- Covers a suction fan in a window robot and carries its motor, 50,000 a year.
- Datum: fan axis; heights from the glass; x and y across it.
- Sits on a flat lid at z = 26 mm, which has a pilot ring of radius 38 and 2.5 mm holes at (±25.5, ±36.5) for 2.2 mm screws into posts below. Air comes up through the lid's middle, and the exhaust leaves by two slots in it, 29.8 to 36.2 mm from the axis.
- Impeller, on the motor's shaft: radius 35, top at z = 35.8, 22,000 rpm.
- Motor hangs from z = 49.3: 28 mm across, 12.5 high, with a 6 mm boss on top. Only its rotor, from z = 45.8 down, is 28 mm; the foot above it is 25 mm. Three M2.5 threads at radius 7.5 (90°, 210°, 330°); three 5.5 mm air holes at radius 8.2 (30°, 150°, 270°). It loses about 7 W and needs cooling air. Its plug, 12.4 x 5.7 mm, must get out toward -y.
- A 12 mm pump lies above along y, axis x = 29, z = 46, in a soft block 15.3 x 10.2 mm centred at y = -4.5, with its underside at z = 38.8.
- The robot's cover is at z = 54.

One part should hold the impeller, which hangs on the motor's shaft, true to the lid beside a warm motor. PBT with 30 % glass is stiff and keeps its shape there, and injection moulding forms all of it in one draw.

The shape is a low drum with a tower. The drum is 80 mm across with 1.8 mm walls, and leaves at least 3 mm round the impeller and 1.2 mm above it. The tower's inner radius, 14.8 mm at the bottom, narrows with the draft to 14.65 mm at the rotor's top and clears it there by 0.65 mm. The tower's roof is 2 mm thick for the screws.

A 6.1 mm hole centres the motor's boss. Three 5.5 mm holes match those in its foot, so dry air enters from above, passes the coils and leaves with the exhaust.

The window for the plug, 14.6 mm wide, is cut through roof and wall together and leans by 4°, so that the mould closes on it without a slide. A shallow pocket, 15 x 10 mm, squeezes the pump's soft block.

CAD program (CadQuery, mm):

```python
"""Fan housing. Dry air from the shell enters the tower's roof, passes the motor's coils and leaves with the exhaust."""

import math
import cadquery as cq

WALL = 2
FINE_DRAFT = 0.6
SHUT_OFF = 4
BIG_BOSS = 6.4
SMALL_CLEAR = 2.5
CASE_WALL = 1.8
GASKET_SQUEEZED = 1
FAN_R = 40
DUCT_TOP = 23.2
DUCT_LID = DUCT_TOP + GASKET_SQUEEZED
FAN_BASE = DUCT_LID + CASE_WALL
FAN_ROOF, TOWER_R, TOWER_ROOF = 37, 16.6, 49.3
FAN_TOP = FAN_ROOF + CASE_WALL
PLUG_WINDOW = (14.6, 7)
FAN_FOOT = 25
FAN_SCREW_R, COOLING_R, COOLING_D = 7.5, 8.2, 5.5
FAN_EARS = [(a * 25.5, b * 36.5) for a in (1, -1) for b in (1, -1)]
PUMP_X = 29
PUMP_Z = 46
PUMP_D = 12
CRADLE_Y, CRADLE_WIDE, CRADLE_LONG = -4.5, 15, 10


def polar(r, angle):
    return r * math.cos(math.radians(angle)), r * math.sin(math.radians(angle))


FAN_MOTOR_SCREWS, COOLING_HOLES = ([polar(r, first + 120 * k) for k in range(3)] for r, first in ((FAN_SCREW_R, 90), (COOLING_R, 30)))


def rise(sketch, spot, root, tip, draft=FINE_DRAFT):
    """Extrudes a flat sketch from the height root to the height tip, narrowing toward the tip."""
    plane = cq.Workplane("XY", origin=(spot[0], spot[1], root)).workplane(invert=tip < root)
    return plane.placeSketch(sketch).extrude(abs(tip - root), taper=draft)


def oblong(wide, long, corner=0):
    sketch = cq.Sketch().rect(wide, long)
    return sketch.vertices().fillet(corner).reset() if corner else sketch


def holes(spots, d, start, end):
    return cq.Workplane("XY", origin=(0, 0, start)).pushPoints(spots).circle(d / 2).extrude(end - start)


def turned(points):
    """Revolves an outline of (radius, height) about the upright axis."""
    return cq.Workplane("XZ").polyline(points).close().revolve(360, (0, 0, 0), (0, 1, 0))


def ear(spot, d, reach):
    """Round-ended lug, running from its screw toward the middle."""
    angle = math.degrees(math.atan2(-spot[1], -spot[0]))
    return (
        cq.Workplane("XY", origin=(spot[0], spot[1], FAN_BASE))
        .transformed(rotate=(0, 0, angle))
        .center(reach / 2, 0)
        .slot2D(reach + d, d)
        .extrude(WALL)
    )


def fan_dome(grow, bottom):
    """The inside of the fan housing, grown by a wall."""
    r, tower, roof, top = FAN_R - CASE_WALL + grow, TOWER_R - CASE_WALL + grow, FAN_ROOF + grow, TOWER_ROOF + grow / CASE_WALL * WALL
    return [(0, bottom), (r, bottom), (r - 0.2, roof - 0.6), (r - 0.8, roof), (tower + 0.6, roof), (tower, roof + 0.6), (tower - 0.2, top - 0.6), (tower - 0.8, top), (0, top)]


def plug_window():
    """The motor's plug goes out through the tower here."""
    wide, high = PLUG_WINDOW
    return rise(oblong(wide, high, 1), (0, -FAN_FOOT / 2 - high / 2), TOWER_ROOF + WALL + 0.1, TOWER_ROOF - high, SHUT_OFF)


housing = turned(fan_dome(CASE_WALL, FAN_BASE))
for spot in FAN_EARS:
    housing = housing.union(ear(spot, BIG_BOSS + 1, 5.6))

housing = (
    housing.cut(turned(fan_dome(0, FAN_BASE)))
    .cut(holes(FAN_EARS, SMALL_CLEAR, FAN_BASE, FAN_BASE + WALL))
    .cut(holes(FAN_MOTOR_SCREWS, 2.8, TOWER_ROOF, TOWER_ROOF + WALL))
    .cut(holes([(0, 0)], 6.1, TOWER_ROOF, TOWER_ROOF + WALL))  # pilots the motor
    .cut(holes(COOLING_HOLES, COOLING_D, TOWER_ROOF, TOWER_ROOF + WALL))
    .cut(plug_window())
)

# pocket of the pump's cradle
cradle = (PUMP_X, CRADLE_Y)
pump = (
    cq.Workplane("XZ", origin=(PUMP_X, CRADLE_Y, PUMP_Z))
    .circle(PUMP_D / 2 + 0.3)
    .extrude((CRADLE_LONG + 4) / 2, both=True)
)
housing = (
    housing.union(rise(oblong(CRADLE_WIDE + 2.8, CRADLE_LONG + 2.8, 1.5), cradle, FAN_TOP - 0.7, FAN_TOP + 3.5))
    .cut(rise(oblong(CRADLE_WIDE, CRADLE_LONG), cradle, FAN_TOP + 3.6, FAN_TOP))
    .cut(pump)
)

result = housing
```
